- Seals the joint between a fan motor's carrier and its electronics housing, both aluminium, to IP54.
- The two faces close metal to metal. The seal lies in a groove in the carrier, 1.6 mm deep and 4.9 mm wide.
- Groove centreline, from the motor's axis with y towards the cable entries: a circle of radius 96.75 mm, except at the two +y corners, where it swings out to follow x = ±64.25 and y = 82.25 with a corner radius of 5.75 mm.
- Squeeze wanted: 15 to 30%.
- Air outside -20 to 60 °C, warmer within; damp, no oil.
- The joint may be opened for repair.
- 3,000 a year.

Because the metal faces stop the joint, the groove alone sets the squeeze. Sheet 2 mm thick closes to 1.6 mm, which is 20%, near the middle of the range.

Solid rubber keeps its volume, so it needs room to spread. At 3.5 mm wide its section is 7.0 mm² in a groove of 7.8 mm², 89% full. It starts with 0.7 mm free on each side, and that also makes it easy to lay in.

EPDM stands damp air, cold and warmth, and no oil reaches it here. The outline is not round, so a standard O-ring would pull away from the two corners. A flat ring cut from sheet on a steel-rule die follows them with no mould to pay for, and 3.5 mm is wide enough to cut cleanly. An adhesive back holds it in place while the housing is lowered.

The part in OpenSCAD (millimetres):

```openscad
// Housing gasket.

$fn = 360;

SEAL_T = 2;
SEAL_W = 3.5;
DRUM_R = 97;
WALL = 3;
GLAND_FACE = 84;
GLAND_ROOM = [[60.5, 40], [60.5, GLAND_FACE - 5.5]];

// Points on the right, and their mirror images on the left.
function both(points) = concat(
    points,
    [for (i = [len(points) - 1 : -1 : 0]) [-points[i][0], points[i][1]]]
);

// A symmetric outline with round corners, from its right half.
module outline(half, radius, grow = 0) {
    offset(r = radius)
        offset(delta = grow - radius)
            polygon(both(half));
}

// The housing's mouth, with room for the glands.
module mouth(grow = 0) {
    circle(DRUM_R - WALL + 1 + grow);
    outline(GLAND_ROOM, 4 + grow, 2 + grow);
}

// The band round the housing's mouth on which its gasket lies.
module seal_band() {
    difference() {
        mouth(SEAL_W);
        mouth();
    }
}

linear_extrude(SEAL_T)
    seal_band();
```
